A wheel is needed to drive the hollow reducer that rolls a robot's forearm. It sits on the reducer's input flange, 42 mm across with a bore of 29 mm and six M3 threads on a circle of 35 mm, and meshes with a motor pinion of 25 teeth, module 1.5, 45 mm off the axis, whose teeth reach from 1 mm behind the flange's end face to 13 mm in front of it. A separate 20 mm shaft turns in the middle, the next rotating part begins 16.8 mm in front of that face and the reducer's case lies 7 mm behind it; the wheel bears 6.2 N m both ways at 3,300 rpm in grease, 1,000 a year.

With 45 mm between axes and module 1.5, the pair has 60 teeth, so this wheel gets 35. It is hobbed in 16MnCr5 and case-hardened. Hardening warps the teeth a little and they run at 9 m/s, so their flanks are then ground to ISO 1328 grade 5.

The wheel has to run true to the reducer, so a recess of 42 mm, 2 mm deep, fits over the flange and is ground after hardening. The teeth reach back over the flange by those 2 mm, which makes them 14 mm wide while the wheel stands only 12 mm in front of the face. With 3 mm screw heads it ends at 15 mm, short of the next part. Between recess and tooth root 3.4 mm remains.

The bore of 24 mm clears the 20 mm shaft by 2 mm all round. Six 3.4 mm holes take the M3 screws. At 2 kN each their friction holds 6 × 2,000 × 0.15 × 0.0175 = 31.5 N m, five times the load, so no key is needed.

CAD program (build123d, mm):

```python
"""J4 wheel."""

import math
from typing import NamedTuple
from build123d import *

X, Y, Z = Vector(1, 0, 0), Vector(0, 1, 0), Vector(0, 0, 1)


def facing(way, x=0, y=0, z=0):
    """The plane through a point that looks one way."""
    return Plane((x, y, z), Y if way.X else X, way)


def polar(radius, angle):
    return radius * math.cos(math.radians(angle)), radius * math.sin(math.radians(angle))


def circle(radius, count, start=0):
    return [polar(radius, start + 360 * k / count) for k in range(count)]


class Bolts(NamedTuple):
    """A bolted joint. Its face looks toward the heads, which bear one grip above it."""
    face: Plane
    spots: list
    m: int
    length: int
    grip: float
    through: float = 0  # thickness of the tapped wall, where the holes run through it

    @property
    def heads(self):
        return [self.face.location * Pos(x, y, self.grip) for x, y in self.spots]

    @property
    def thread(self):
        return self.through or math.ceil(self.length - self.grip + 1.5 * PITCH[self.m])

    @property
    def drilled(self):
        return self.through or self.thread + 2 * PITCH[self.m]

    def between(self, *angles):
        """More spots on its bolt circle."""
        return [polar(math.hypot(*self.spots[0]), angle) for angle in angles]

    def seen_from(self, place):
        return self._replace(face=Plane(place.location.inverse() * self.face.location))


class Spur(NamedTuple):
    """A spur gear about Z: where its teeth begin and end, and its blank's half section (radius, z)."""
    module: float
    teeth: int
    span: tuple
    blank: list
    bore: float = 0  # keyed

    @property
    def tip(self):
        return self.module * (self.teeth / 2 + 1)

    @property
    def hub(self):
        return max(z for radius, z in self.blank if radius == self.bore / 2)


PITCH = {3: 0.5, 4: 0.7, 5: 0.8, 6: 1, 8: 1.25, 10: 1.5, 12: 1.75}  # ISO 261
CLEARANCE = {3: 3.4, 4: 4.5, 5: 5.5, 6: 6.6, 8: 9, 10: 11, 12: 13.5, 16: 18}  # ISO 273
COUNTERBORE = {4: 8, 5: 9.5, 6: 11, 8: 14, 10: 17.5, 16: 32}
KEY = {8: (2, 0.8, 1), 10: (3, 1.2, 1.4), 12: (4, 1.5, 1.8), 14: (5, 2, 2.3), 19: (6, 2.5, 2.8), 24: (8, 3, 3.3)}  # DIN 6885: width, height over the shaft, depth in the hub
KEY[20] = KEY[12]  # for a hollow 20 mm shaft, whose thin wall takes only the smaller key
GASKET = 1
J4_OUTPUT_X = 209
J4_WHEEL = Spur(1.5, 35, (-2, 12), [(12, 0), (21, 0), (21, -2), (27.75, -2), (27.75, 12), (12, 12)])
BACKLASH = 0.05
J4_INPUT_X = J4_OUTPUT_X - 53
J4_WHEEL_BOLTS = Bolts(facing(-X, J4_INPUT_X), circle(17.5, 6), 3, 16, 12, 6)


def outline(points, plane=Plane.XY):
    """A sketch through corners (x, y) or (x, y, radius)."""
    with BuildSketch(plane) as sketch:
        with BuildLine():
            Polyline(*[p[:2] for p in points], close=True)
        make_face()
        for x, y, radius in (p for p in points if len(p) > 2):
            fillet(sketch.vertices().sort_by_distance((x, y, 0))[0], radius)
    return sketch.sketch


def prism(points, plane, height, taper=0, mode=Mode.ADD):
    face = outline(points, plane).face()
    extrude(face if face.normal_at().dot(plane.z_dir) > 0 else -face, height, taper=taper, mode=mode)


def turned(points, plane=Plane.XY, mode=Mode.ADD):
    """Revolves a half section (radius, height) about the plane's normal."""
    revolve(outline(points, Plane(plane.origin, plane.x_dir, -plane.y_dir)), Axis(plane.origin, plane.z_dir), mode=mode)


def band(inner, outer, low, high):
    return [(inner, low), (outer, low), (outer, high), (inner, high)]


def broken(points, size=0.5, keep=None):
    """A half section with a chamfer on each square outside corner, but for those at the radius to keep."""
    sense = sum(a[0] * b[1] - a[1] * b[0] for a, b in zip(points, points[1:] + points[:1]))
    out = []
    for before, corner, after in zip(points[-1:] + points[:-1], points, points[1:] + points[:1]):
        a, b = Vector(*before[:2]) - Vector(*corner[:2]), Vector(*after[:2]) - Vector(*corner[:2])
        if len(corner) == 2 and corner[0] not in (0, keep) and b.cross(a).Z * sense > 0 and abs(a.dot(b)) < 1e-6 and min(a.length, b.length) > 2.2 * size:
            out += [(corner[0] + size * way.X, corner[1] + size * way.Y) for way in (a.normalized(), b.normalized())]
        else:
            out.append(corner)
    return out


def sunk(face, spots, steps):
    """The same stepped hole at each spot; a step is (diameter, from, to) along the face's normal."""
    with BuildPart() as cutter:
        turned([(0, steps[0][1]), *[(d / 2, z) for d, *span in steps for z in span], (0, steps[-1][2])])
    with Locations(*[face.location * Pos(x, y) for x, y in spots]):
        add(cutter.part, mode=Mode.SUBTRACT)


def cleared(*joints, counterbore=0):
    for bolts in joints:
        head = [(COUNTERBORE[bolts.m], bolts.grip, bolts.grip + counterbore)] if counterbore else []
        sunk(bolts.face, bolts.spots, [(CLEARANCE[bolts.m], -GASKET, bolts.grip), *head])


def keyway(bore, low, high):
    width, _, depth = KEY[bore]
    prism(band(0, bore / 2 + depth, -width / 2, width / 2), Plane.XY.offset(low), high - low, mode=Mode.SUBTRACT)


def half_gap(module, teeth, radius, backlash=BACKLASH):
    """Half the angle, in degrees, of the gap between two involute teeth of 20 degrees."""
    pitch, pressure = module * teeth / 2, math.radians(20)
    roll = math.acos(min(pitch * math.cos(pressure) / radius, 1))
    return math.degrees((math.pi * module / 2 + backlash) / (2 * pitch) + math.tan(roll) - roll - math.tan(pressure) + pressure)


def toothed(gear):
    """Turns a spur gear's blank, and cuts its teeth and its keyway; one tooth lies on +X."""
    root, top = gear.tip - 2.25 * gear.module, gear.tip + 0.3
    flank = [polar(r, half_gap(gear.module, gear.teeth, r)) for r in (root, (root + top) / 2, top)]
    other = [(x, -y) for x, y in flank]
    with BuildSketch() as gap:
        with BuildLine():
            ThreePointArc(*flank)
            ThreePointArc(*other)
            Line(flank[0], other[0])
            Line(flank[2], other[2])
        make_face()
    with BuildSketch(Plane.XY.offset(gear.span[0])) as gaps:
        with PolarLocations(0, gear.teeth, 180 / gear.teeth):
            add(gap.sketch)
    turned(broken(gear.blank, keep=gear.tip))
    extrude(gaps.sketch, gear.span[1] - gear.span[0], dir=Z, mode=Mode.SUBTRACT)
    if gear.bore:
        keyway(gear.bore, 0, gear.hub)


gear = J4_WHEEL
bolts = J4_WHEEL_BOLTS

with BuildPart() as wheel:
    toothed(gear)
    if bolts:
        cleared(bolts._replace(face=Plane.XY))

result = wheel.part
```
